Design the housing for a drone's two camera modules. It tilts between two cheeks. Datum: the tilt axis at mid-width; views are from the front.

- Modules: cases 15 mm square, lenses 10.2 mm each side and 0.6 mm up, ending 14 mm ahead. Each has two M1.6 threads, 5 mm above and below its lens axis. A board 37 x 23 x 0.8 mm lies behind them.
- The modules give off 2.3 W.
- A front plate 1.2 mm thick closes the housing.
- Right side: motor face 23.5 mm out, with a pilot 7.97 mm wide and three M1.6 threads on a 7 mm radius. Its screws go in from inside the housing, and the board's lead comes in through its hollow shaft.
- Left side: a 3 x 7 x 3 mm bearing, and a fixed 2 mm pin, 7 mm straight above the axis, its inner end 24.8 mm out.
- Tilt is 90 degrees down to 30 up, with a stop within 10 degrees beyond each end.
- Room: 24 mm radius round the axis; the cheeks begin 24.2 mm out. On the bearing's side a hollow of 10 mm radius round the axis is free to 29 mm out.
- 6,000 a year.

Heat and alignment both point to metal. The shell is die cast in A380 with 1.6 mm walls, 45 x 30 mm and 28 mm deep. With about 0.0069 m² of surface, 2.3 W warms it by roughly 2.3 / (10 x 0.0069) = 33 K in still air, and less in flight. Its corners swing at 20.5 mm, inside the room given.

It is open in front, where a ledge 1.3 mm deep takes the plate. Four low seats on the back wall carry the board. Screws from behind pass through the board into the modules' threads and clamp both.

A 20 mm pad on each side brings the wall out to the motor's face and makes it about 3 mm thick there. One pad has a reamed 8 mm hole for the motor's pilot, the other a 7.02 mm seat for the bearing. The bearing's pad also has three 3.8 mm holes, through which a long driver reaches the motor's screws.

Two lugs on that pad stand 4 mm out and meet the fixed pin 8 degrees past each end of the tilt.

CAD program (build123d, mm):

```python
"""Camera shell."""

import math
from build123d import *

DRAFT = 1
PIN_DRAFT = 0.6
SMALL_BOSS = 3.6
PITCH_FACE = 23.5
GIMBAL_MOTOR_D = 20
GIMBAL_SCREW_R = 7
FINE_CLEAR = 1.8
PILOT_BORE = 8
CAST_OUT = 2
CAMERA, CAMERA_R, CAMERA_WALL, BEZEL = (45, 28, 30), 3.5, 1.6, 1.2
LENS_X = 10.2
LENS_Z = 0.6
MODULE_SCREW = 5
CAMERA_BOSS = 0.6
BEARING = (3, 7, 3)
STOP_PIN, STOP_LUGS = (2, 8), (26, -146)  # the pitch axis meets them 8 degrees past each end of its range


def tan(degrees):
    return math.tan(math.radians(degrees))


def outline(points, inset=0):
    """The face inside a polygon with rounded corners, drawn in by inset."""
    spots = [Vector(*p[:2]) for p in points]
    hand = math.copysign(1, sum(a.cross(b).Z for a, b in zip(spots, spots[1:] + spots[:1])))
    corners = []
    for k, spot in enumerate(spots):
        a, b = (spot - spots[k - 1]).normalized(), (spots[(k + 1) % len(spots)] - spot).normalized()
        spot += Vector(0, 0, hand).cross(a + b) * (inset / (1 + a.dot(b)))
        radius = max(points[k][2] - inset * math.copysign(1, hand * a.cross(b).Z), 0.3) if len(points[k]) > 2 else 0
        reach = radius * abs(a.cross(b).Z) / (1 + a.dot(b))
        corners.append((spot - a * reach, a, spot + b * reach))
    edges = []
    for (start, way, end), following in zip(corners, corners[1:] + corners[:1]):
        if (end - start).length > 1e-6:
            edges.append(Edge.make_tangent_arc(start, way, end))
        if (following[0] - end).length > 1e-6:
            edges.append(Edge.make_line(end, following[0]))
    return Face(Wire(edges))


def oblong(size, radius, at=(0, 0)):
    return [(at[0] + i * size[0] / 2, at[1] + j * size[1] / 2, radius) for i, j in ((-1, -1), (1, -1), (1, 1), (-1, 1))]


def drafted(points, root, tip, draft=DRAFT, inset=0, true_at=None):
    """An outline drawn along z from root to tip, narrowing by its draft; it has its size at the root, or at true_at."""
    face = outline(points, inset - (0 if true_at is None else abs(true_at - root) * tan(draft)))
    if not draft:
        return Pos(0, 0, root) * Solid.extrude(face, (0, 0, tip - root))
    solid = Solid.extrude_taper(face if face.normal_at().Z > 0 else -face, (0, 0, abs(tip - root)), draft)
    return Pos(0, 0, root) * (solid if solid.center().Z * (tip - root) > 0 else solid.mirror(Plane.XY))


def peg(at, root, tip, d, draft=PIN_DRAFT):
    """A boss, or the pin that cores a hole: d across at its tip."""
    plane, height = Plane((*at[:2], root), z_dir=(0, 0, tip - root)), abs(tip - root)
    return Solid.make_cone(d / 2 + height * tan(draft), d / 2, height, plane) if draft else Solid.make_cylinder(d / 2, height, plane)


def blunt(tool, end, radius=0.5):
    """A pocket's tool with a radius round its lower (0) or upper (-1) end."""
    return tool.fillet(radius, tool.faces().sort_by(Axis.Z)[end].edges())


def ring(radius, count, start=0):
    return [(radius * math.cos(a := math.radians(start + 360 * k / count)), radius * math.sin(a)) for k in range(count)]


def on_arm(hinge, angle, u, v):
    c, s = math.cos(math.radians(angle)), math.sin(math.radians(angle))
    return hinge[0] + u * c - v * s, hinge[1] + u * s + v * c


PITCH_SCREWS = ring(GIMBAL_SCREW_R, 3, 180)
CAMERA_FRONT, CAMERA_BACK = CAMERA[1] / 2, CAMERA_WALL - CAMERA[1] / 2
MODULE_SCREWS = [(x, LENS_Z + y) for x in (LENS_X, -LENS_X) for y in (MODULE_SCREW, -MODULE_SCREW)]
LEFT_PAD, RIGHT_PAD = (Plane((side * PITCH_FACE, 0, 0), x_dir=(0, 0, -1), z_dir=(side, 0, 0)) for side in (1, -1))
CAMERA_HOLES = [(LEFT_PAD, PITCH_SCREWS, FINE_CLEAR, 4), (RIGHT_PAD, PITCH_SCREWS, 3.8, 4),
                (Plane((0, 0, -CAMERA_FRONT), x_dir=(-1, 0, 0), z_dir=(0, 0, -1)), MODULE_SCREWS, FINE_CLEAR, CAMERA_WALL + CAMERA_BOSS + 0.3)]
CAMERA_BORES = [(RIGHT_PAD, [(0, 0)], BEARING[1] + 0.02, 4), (LEFT_PAD, [(0, 0)], PILOT_BORE, 4)]


def camera_shell_casting():
    """Built along the line of sight: z points forward from the pitch axis, y up, x to the right as seen from the front.

    LEFT_PAD (+x, motor) and RIGHT_PAD (-x, bearing) are named for the drone's own left and right.
    """
    section = oblong((CAMERA[0], CAMERA[2]), CAMERA_R)
    with BuildPart() as shell:
        add(drafted(section, CAMERA_FRONT, -CAMERA_FRONT, 1.3))
        fillet(shell.faces().sort_by(Axis.Z)[0].edges(), 2)
        with BuildSketch(Plane.YZ.offset(CAMERA[0] / 2 - 1), Plane.YZ.offset(-PITCH_FACE)):
            Circle(GIMBAL_MOTOR_D / 2)
        extrude(amount=PITCH_FACE - CAMERA[0] / 2 + 1)
        add([RIGHT_PAD * peg(on_arm((0, 0), angle, GIMBAL_SCREW_R, 0), -0.5, 4, STOP_PIN[0], 5) for angle in STOP_LUGS])
        add([blunt(drafted(section, CAMERA_FRONT, CAMERA_BACK, CAST_OUT, CAMERA_WALL), 0, 0.8), drafted(section, CAMERA_FRONT, CAMERA_FRONT - 1.3, 5, BEZEL)], mode=Mode.SUBTRACT)
        add([peg(p, CAMERA_BACK - 0.5, CAMERA_BACK + CAMERA_BOSS, SMALL_BOSS, 10) for p in MODULE_SCREWS])  # seats of the camera's board
    return shell.part


casting = camera_shell_casting()
holes = CAMERA_HOLES + CAMERA_BORES

with BuildPart() as part:
    add(casting)
    for plane, spots, d, depth in holes:
        with BuildSketch(plane):
            with Locations(*spots):
                Circle(d / 2)
        extrude(amount=-depth, mode=Mode.SUBTRACT)

result = part.part
```
